A wristband has a middle unit and a battery pod on each side. This part joins one pod to the unit and lets the band follow thick and thin forearms.

Interfaces, in section:
- At rest the skin faces of unit and pod stand at 48° to each other, with about 3.5 mm of open web between their edges.
- Each has a seat along its edge, 2.5 mm deep and 61.6 long, reaching 3.5 inward on the unit and 3.9 on the pod. At its inner end a groove, 1.8 wide, goes down at least 3.7 from the seat's skin face.
- Steel plates close both seats from the skin side.
- Two 0.9 mm battery leads cross from pod to unit, one above the other, 28.8 above the middle of the length.

The strap pulls with 30 N. The part touches skin and sweat, and flexes whenever the band is put on. One pattern should do for left and right: 600 a year.

A pinned hinge would pinch skin and leave the leads bare. A strip of moulded EPDM bends by itself, bears sweat and carries the leads inside.

It is moulded at the 48° of rest, so it pulls on nothing until the band is opened. The strip is 2.5 mm thick and fills its seats; at 61.4 long it has 0.1 free at each end.

Along both edges runs a bead 1.5 wide and 3.6 thick, which drops into the groove. It stands 1.1 above the strip, so the strap's 30 N bears on 57.4 × 1.1 mm, without the lead channels, with 0.48 MPa. Once the plates are on, the bead can't lift out.

The two leads need 1.8 mm of height, so they lie in a channel 2 wide and 1.3 deep, on the side away from the skin. The channel is open on that side, so the leads are potted in it with a soft compound; otherwise they would lie bare between unit and pod. There is one channel at each end, 28.8 from the middle. Turned end for end, the same web fits the other pod, and one mould serves both.

CAD program (build123d, mm):

```python
"""Hinge web."""

import math
from build123d import *

CUT = Mode.SUBTRACT
BAND_FRONT = 21
WEB_L = 61.4
WEB_T = 2.5
BEAD_W = 1.5
BEAD_T = 3.6
BEAD_X = 14.9
LEAD_Z, LEAD_W, LEAD_DEPTH = 28.8, 2, 1.3  # ways for the cell leads, from the web's middle
POD_AT, POD_ANGLE = (32.5, 6.75), 48
POD_PLATE_T = 0.76
POD_PLATE_Y = 0.6
BEAD_IN = -14


def outline(plane, points):
    """A polygon; a point's third number rounds that corner."""
    with BuildSketch(plane) as sketch:
        with BuildLine():
            Polyline(*[p[:2] for p in points], close=True)
        make_face()
        for x, y, r in (p for p in points if len(p) == 3):
            fillet(sketch.vertices().sort_by_distance((x, y, 0))[0], r)
    return sketch.sketch


def level(z):
    return Plane.XY.offset(z)


def pod_frame(side):
    """A pod's place; the left one's x runs toward its hinge."""
    return Pos(side * POD_AT[0], POD_AT[1], 0) * Rot(0, 0, -side * POD_ANGLE)


def on_pod(x, y, z=0, side=1):
    return (pod_frame(side) * Pos(side * x, y, z)).position


def web_points():
    """The hinge web in section: first its face to the wrist, then its back with the two beads."""
    pod = lambda x, y: tuple(on_pod(x, y))[:2]
    face, y = POD_PLATE_Y + POD_PLATE_T, BAND_FRONT
    knee = lambda depth: (pod(0, face + depth)[0] - (y + depth - pod(0, face + depth)[1]) / math.tan(math.radians(POD_ANGLE)), y + depth)
    return [(BEAD_X, y), (*knee(0), 1), pod(BEAD_IN, face), pod(BEAD_IN, face + BEAD_T), pod(BEAD_IN - BEAD_W, face + BEAD_T), pod(BEAD_IN - BEAD_W, face + WEB_T),
            (*knee(WEB_T), 2),
            (BEAD_X + BEAD_W, y + WEB_T), (BEAD_X + BEAD_W, y + BEAD_T), (BEAD_X, y + BEAD_T)]


pod = lambda x, y: tuple(on_pod(x, y))[:2]
floor = WEB_T - LEAD_DEPTH
face = POD_PLATE_Y + POD_PLATE_T + floor
with BuildPart() as web:
    extrude(outline(Plane.XY, web_points()), WEB_L / 2, both=True)
    for s in (-1, 1):
        way = [(BEAD_X - 1, BAND_FRONT + floor), ((pod(0, face)[0] - (BAND_FRONT + floor - pod(0, face)[1]) / math.tan(math.radians(POD_ANGLE))), BAND_FRONT + floor, 2),
               pod(BEAD_IN + 1, face), pod(BEAD_IN + 1, 9), (BEAD_X - 1, 28)]
        extrude(outline(level(s * LEAD_Z), way), LEAD_W / 2, both=True, mode=CUT)

result = web.part
```
